Inside a gripper, a rod moves along the axis and a jaw must move across it. This part links them. Take its pivot as the origin: "up" is toward the jaw, parallel to the rod.

- Pivot: a fixed, hardened 4 mm pin in a slot 5.2 mm wide.
- Rod: axis 17.5 mm to one side. It has a groove 5.05 mm wide with a 5.5 mm core, which moves 2.9 mm up and down from the pivot's height.
- Jaw: a pocket 5.1 mm wide along its travel and 6.7 across. It opens 12 mm above the pivot, and its roof is at 17.5. It moves 3.5 mm to either side of the pivot.
- Up to 215 N from the rod, at every grip.
- Little grease, some coolant.
- Two per gripper, 300 a year.

The jaw moves 7 mm for the rod's 5.8, so the arms must stand as 14.5 to 12. A bell crank with those arms swings 14 degrees each way. The 14.5 mm arm ends 0.5 mm under the pocket's roof, and the 12 mm arm keeps 0.25 mm from the rod's core.

Both tips are round, 5 mm across, so they roll and slide in groove and pocket at any angle with 0.05 to 0.1 mm of play.

The contact is a line under repeated load, so I use O1 tool steel: milled from flat bar, hardened, then ground on both faces and in the eye. It is 5 mm thick, which leaves 0.2 mm in the slot.

Each arm tapers from a 9 mm hub toward 2.6 mm at the tip, where it must clear the groove's edges as it swings. Bending in a 2.6 mm neck would be 6 x 215 x 2.5 / (5 x 2.6²) = 95 MPa, low for hardened steel. Blends fill the corners and leave about 2.9 mm at the narrowest, so the true stress is lower still.

CAD program (FreeCAD, mm):

```python
"""Lever."""

import math

import FreeCAD as App
import Part
from FreeCAD import Vector

RUN = 0.05  # running and locating fits
PIVOT_D = 4
LONG_ARM = 14.5
SHORT_ARM = 12
LEVER_T = 5
LEVER_HUB = 9
LEVER_TIP = 5
LEVER_NECK = 2.6
LEVER_BLEND = 1.7


def arm_side(arm, turn, side):
    """A point on one flank of an arm, its direction towards the tip and its outward normal."""
    rotation = App.Rotation(Vector(0, 0, 1), turn)
    root = rotation.multVec(Vector(0, side * LEVER_HUB / 2, 0))
    neck = rotation.multVec(Vector(arm - LEVER_TIP / 2, side * LEVER_NECK / 2, 0))
    along = (neck - root).normalize()
    return root, along, Vector(-along.y, along.x, 0) * side


def blend_points(centre, start, end):
    """Start, middle and end of a blend arc about its centre."""
    middle = centre + ((start - centre) + (end - centre)).normalize() * LEVER_BLEND
    return start, middle, end


def round_blend(flank, centre, radius, way):
    """The blend from a flank to a round; way is 1 on the tip side of the round, -1 on the hub side."""
    root, along, normal = flank
    height = normal.dot(root - centre) + LEVER_BLEND
    reach = math.sqrt((radius + LEVER_BLEND) ** 2 - height ** 2)
    middle = centre + normal * height + along * (way * reach)
    on_round = centre + (middle - centre) * (radius / (radius + LEVER_BLEND))
    return blend_points(middle, middle - normal * LEVER_BLEND, on_round)


def corner_blend(first, second):
    """The blend between two flanks."""
    n1, n2 = first[2], second[2]
    k1 = n1.dot(first[0]) + LEVER_BLEND
    k2 = n2.dot(second[0]) + LEVER_BLEND
    det = n1.x * n2.y - n1.y * n2.x
    centre = Vector((k1 * n2.y - k2 * n1.y) / det, (n1.x * k2 - n2.x * k1) / det, 0)
    return blend_points(centre, centre - n1 * LEVER_BLEND, centre - n2 * LEVER_BLEND)


def lever_outline():
    """A bell crank about its pivot: the long arm points to the jaw, the short one to the rod."""
    pivot = Vector(0, 0, 0)
    long_tip = Vector(0, LONG_ARM, 0)
    short_tip = Vector(-SHORT_ARM, 0, 0)
    hub_r = LEVER_HUB / 2
    tip_r = LEVER_TIP / 2

    long_outer = arm_side(LONG_ARM, 90, -1)
    long_inner = arm_side(LONG_ARM, 90, 1)
    short_inner = arm_side(SHORT_ARM, 180, -1)
    short_outer = arm_side(SHORT_ARM, 180, 1)

    a = round_blend(long_outer, pivot, hub_r, 1)
    b = round_blend(long_outer, long_tip, tip_r, -1)
    c = round_blend(long_inner, long_tip, tip_r, -1)
    d = corner_blend(long_inner, short_inner)
    e = round_blend(short_inner, short_tip, tip_r, -1)
    f = round_blend(short_outer, short_tip, tip_r, -1)
    g = round_blend(short_outer, pivot, hub_r, 1)

    hub_middle = Vector(hub_r * math.sqrt(0.5), -hub_r * math.sqrt(0.5), 0)
    curves = [
        Part.Arc(a[2], a[1], a[0]),
        Part.LineSegment(a[0], b[0]),
        Part.Arc(*b),
        Part.Arc(b[2], long_tip + Vector(0, tip_r, 0), c[2]),
        Part.Arc(c[2], c[1], c[0]),
        Part.LineSegment(c[0], d[0]),
        Part.Arc(*d),
        Part.LineSegment(d[2], e[0]),
        Part.Arc(*e),
        Part.Arc(e[2], short_tip + Vector(-tip_r, 0, 0), f[2]),
        Part.Arc(f[2], f[1], f[0]),
        Part.LineSegment(f[0], g[0]),
        Part.Arc(*g),
        Part.Arc(g[2], hub_middle, a[2]),
    ]
    return Part.Face(Part.Wire([curve.toShape() for curve in curves]))


outline = lever_outline().translated(Vector(0, 0, -LEVER_T / 2))
lever = outline.extrude(Vector(0, 0, LEVER_T))
lever = lever.cut(Part.makeCylinder((PIVOT_D + RUN) / 2, LEVER_T + 2, Vector(0, 0, -LEVER_T / 2 - 1)))

result = lever
Part.show(result)
```
